If the upper limit switch of a torch lifter fails, its screw drives the lift block on until something solid stops it. That something is this part, one on each of the two guide rods.

Datum: the rod's axis and the underside of the lifter's head, z up.

- Rod: hardened, 10 mm h6, running up into the head.
- Lift block: its top must stop at z −27. Around the rod it has a bush of 12 mm outside diameter, flush with the top, in a bore that is chamfered out to 13 mm.
- Above z −27 nothing else comes within 9 mm of the rod's axis.

The motor can push with 250 N, shared by both rods, at 33 mm/s. The part must stay up by itself while the block is away, and must not mark the rod. 1,000 a year.

A plain tube does it, 27 mm long between head and block. I turn it from acetal rod, which softens the blow and can't scratch a hardened rod.

The bore is reamed to 9.96 mm, so 0.04 mm of interference holds the sleeve up against the head without a screw or a groove in the rod.

The outside is 14 mm. At 13 mm it would end over the chamfer of the block's bore and push only on the pressed-in bush. At 14 it also lands on the block itself. If the block's narrow ring takes everything, 125 N on 21 mm² is 6 MPa, which acetal bears easily. The sleeve's own section of 76 mm² sees 1.6 MPa.

Both ends are faced square, as the two sleeves should meet the block together.

The model, in build123d:

```python
"""Stop sleeve. The end that the block meets lies on z = 0, the head's underside on z = 27."""

from build123d import *

PRESS = 0.04
Z_TRAVEL = 100
LIFTER_LOW = 1096
LIFTER_TOP = 1285
LIFTER_FOOT_T, LIFTER_HEAD_T = 12, 10
LIFT_ROD_D = 10
LIFT_DOWN = 40
BLOCK_H = 40
BLOCK_Z = LIFTER_LOW + LIFTER_FOOT_T + LIFT_DOWN
LIFT_END_Z = BLOCK_Z + BLOCK_H + Z_TRAVEL - LIFT_DOWN


def boss(d, z0, z1, places=((0, 0, 0),), mode=Mode.ADD):
    with Locations(*places), Locations((0, 0, (z0 + z1) / 2)):
        Cylinder(d / 2, abs(z1 - z0), mode=mode)


bore = LIFT_ROD_D - PRESS
outside = 14
length = LIFTER_TOP - LIFTER_HEAD_T - LIFT_END_Z

with BuildPart() as ring:
    boss(outside, 0, length)
    Hole(bore / 2)

result = ring.part
```
